- What it does: the outer cloth of the belt from which both legs of a wearable seat hang.
- Datum: the lower edge at the middle of the back.
- Wearer: waist 800 to 1,150 mm over work clothes; when he sits, his thighs fold up in front.
- Two hanger straps, 30 mm wide, are sewn upright on the back, 47 mm to each side, with their tops 102 mm up.
- Elastic straps 44 mm wide run round both hips, centred 84 mm up. They end in hook tape, which must hold on the cloth wherever it is laid.
- Front straps 50 mm wide, also centred 84 mm up, are sewn near both ends and lead to an adjustable buckle.
- A 4 mm foam pad lies inside.
- Load: 18 N from each leg, doubled in a step. Sweat, dust, daily use.
- 1,500 a year.

One cloth has to fit every waist, so it stops short of the smallest: it is 740 mm long, and the front straps bridge the rest. Nylon with a loop face, 2 mm thick, lets the elastic straps' hooks grip at any place.

The belt is 104 mm high at the back, where the hangers need a long seam. Toward the front its lower edge climbs by 47 mm, out of the way of the folded thighs. The ends are 71 mm high and leave 12 mm below the front strap and 9 mm above it for sewing.

Three rows of stitching run 4, 10 and 16 mm above the lower edge. The outline is curved on both sides, and a steel-rule die cuts it in one stroke, the same each time.

CAD program (FreeCAD, mm):

```python
"""Waist belt, as worn. The origin lies at its right end, level with the lower edge at the middle of the back;
x sets off along the cloth, y points up and z toward the wearer."""

import math
import FreeCAD as App
import Part
from FreeCAD import Vector

SEAM = (1.6, 0.2)
BELT_T = 2
BELT_PLAN = [66, (45, 52), 48, (45, 97), 12, (70, 104)]
BELT_EDGES, BELT_SEAMS = [(0, 0, 104), (66, 0, 104), (180, 34, 132), (370, 47, 118)], (4, 10, 16)


def blend(rows, s, column):
    """A column of a table at s, eased from row to row."""
    for a, b in zip(rows, rows[1:]):
        if s <= b[0]:
            t = max(s - a[0], 0) / (b[0] - a[0])
            return a[column] + (b[column] - a[column]) * t * t * (3 - 2 * t)
    return rows[-1][column]


class Strap:
    """A length of textile as it is worn: runs and bends of its middle layer.
    It starts at its own origin, along x with z square to it."""

    def __init__(self, thick, edges, seams):
        self.thick, self.edges, self.seams = thick, edges, seams
        self.steps, self.end, self.length = [], App.Placement(), 0

    @staticmethod
    def move(angle, size, share=1.0):
        if not angle:
            return App.Placement(Vector(size * share, 0, 0), App.Rotation())
        turn = App.Rotation(Vector(0, 1, 0), -angle * share)
        return App.Placement(Vector(0, 0, size), turn) * App.Placement(Vector(0, 0, -size), App.Rotation())

    def bend(self, angle, radius):
        length = radius * math.radians(angle) if angle else radius
        self.steps.append((angle, radius, self.end, self.length, length))
        self.end, self.length = self.end * self.move(angle, radius), self.length + length

    def run(self, length):
        self.bend(0, length)

    def follow(self, plan):
        """Runs and bends."""
        for item in plan:
            if isinstance(item, tuple):
                self.bend(*item)
            else:
                self.run(item)
        return self

    def span(self, s):
        return blend(self.edges, s, 1), blend(self.edges, s, 2)

    def sections(self, index):
        """They lie along the line of a bend; seams and woven ribs are furrows in the outer face."""
        angle, size, frame, start, length = self.steps[index]
        count = max(2, math.ceil(length / 5))
        wires = []
        for k in range(count + 1):
            (low, high), face = self.span(start + length * k / count), -self.thick / 2
            furrows = [(low + y + j * SEAM[0] / 2, face + SEAM[1] * (j == 0)) for y in self.seams for j in (-1, 0, 1)]
            corners = [(low, face), *furrows, (high, face), (high, -face), (low, -face)]
            place = frame * self.move(angle, size, k / count)
            points = [place.multVec(Vector(0, y, z)) for y, z in corners]
            wires.append(Part.makePolygon(points + points[:1]))
        return wires

    def part(self):
        skin, ends = [], []
        for index in range(len(self.steps)):
            wires = self.sections(index)
            skin += Part.makeLoft(wires, False, False, False, 8).Faces
            ends += [wires[0], wires[-1]]
        shell = Part.Compound(skin + [Part.Face(ends[0]), Part.Face(ends[-1])])
        shell.sewShape()
        return Part.Solid(shell.Shells[0])


def belt():
    """The belt's cloth."""
    half = sum(item[1] * math.radians(item[0]) if isinstance(item, tuple) else item for item in BELT_PLAN)
    rows = [(s * half / BELT_EDGES[-1][0], low, high) for s, low, high in BELT_EDGES[1:]]
    edges = [(half - s, low, high) for s, low, high in rows[::-1]] + [(half + s, low, high) for s, low, high in rows]
    strap = Strap(BELT_T, edges, BELT_SEAMS)
    return strap.follow([*BELT_PLAN[:0:-1], 2 * BELT_PLAN[0], *BELT_PLAN[1:]])


result = belt().part()
Part.show(result)
```
